Gloved hands must lock and free a drone's folding arm with this part, and no tool. With x outward from the hinge, the fixed root has an M54 x 2 male thread from x = -38 to -24; the arm has a 51.4 mm flange whose outer face is at x = 14, then a 46 mm socket along which the part slides 64 mm clear, and an O-ring of 1.5 mm cord in a 43.5 mm groove at x = 15 to 17 that should drag on the last turn. Locked, it pulls the flange onto two lugs centred 16 mm either side of the axis, against a bending moment of up to 153 N m. The yearly need is 1,800, and grit and chemicals are normal.

One ring with a thread at one end and a lip at the other does this. The lip pulls at about 24 mm from the axis and the lugs push back at 16 mm, so the worst pull is 153 / 0.040 = 3.8 kN.

I start from a fluted 6061 extrusion: the 14 grips, 1.6 mm deep, come from the die, and each sleeve is a sawn 55 mm length, bored and threaded. At 62 mm outside, 2.4 mm of wall is left between a flute and the thread. If only half the ring pulls, that is 3.8 kN / 212 mm² = 18 MPa.

The thread is 15 mm long and engages over 13 mm. The rest is bored to 52 mm to pass the flange. The lip is 4 mm thick with a 46.2 mm bore, which squeezes the O-ring by a tenth, and a small chamfer leads it on. Anodising helps against grit in the thread.

The model, in build123d:

```python
"""Lock sleeve."""

from build123d import *

LOCK_D = 54
LOCK_PITCH = 2
LOCK_THREAD_L = 15
FLANGE_END = 14
SOCKET_D = 46
SLEEVE_D = 62
SLEEVE_START = -37
SLEEVE_LIP = 4
FLUTES = 14
FLUTE_R = 8
FLUTE_DEPTH = 1.6
CUT = Mode.SUBTRACT


def turned(profile, axis=Axis.Z):
    """A solid of revolution through (radius, place along the axis)."""
    across = Vector(0, 1, 0) if axis == Axis.X else Vector(1, 0, 0)
    return Solid.revolve(Face(Wire.make_polygon([across * r + axis.direction * h for r, h in profile])), 360, axis)


def sleeve_section():
    with BuildSketch() as section:
        Circle(SLEEVE_D / 2)
        with PolarLocations(SLEEVE_D / 2 + FLUTE_R - FLUTE_DEPTH, FLUTES):
            Circle(FLUTE_R, mode=CUT)
    return section.sketch


def sleeve_profiles(thread_d):
    start, end, r, bore = SLEEVE_START, FLANGE_END + SLEEVE_LIP, SLEEVE_D / 2, (LOCK_D - LOCK_PITCH) / 2
    inside = [(LOCK_D / 2 + 0.3, start), (thread_d / 2, start + 0.3 + (LOCK_D - thread_d) / 2), (thread_d / 2, start + LOCK_THREAD_L), (bore, start + LOCK_THREAD_L + 1), (bore, FLANGE_END), (SOCKET_D / 2 + 0.6, FLANGE_END), (SOCKET_D / 2 + 0.1, FLANGE_END + 0.9), (SOCKET_D / 2 + 0.1, end)]
    return [(r - 4, end), (r + 0.5, end - 6)], inside


nose, inside = sleeve_profiles(LOCK_D)
with BuildPart() as part:
    extrude(Plane.YZ.offset(SLEEVE_START) * sleeve_section(), FLANGE_END + SLEEVE_LIP - SLEEVE_START)
    add(turned([*inside, *nose, (nose[-1][0], SLEEVE_START)], Axis.X), mode=Mode.INTERSECT)

result = part.part
```
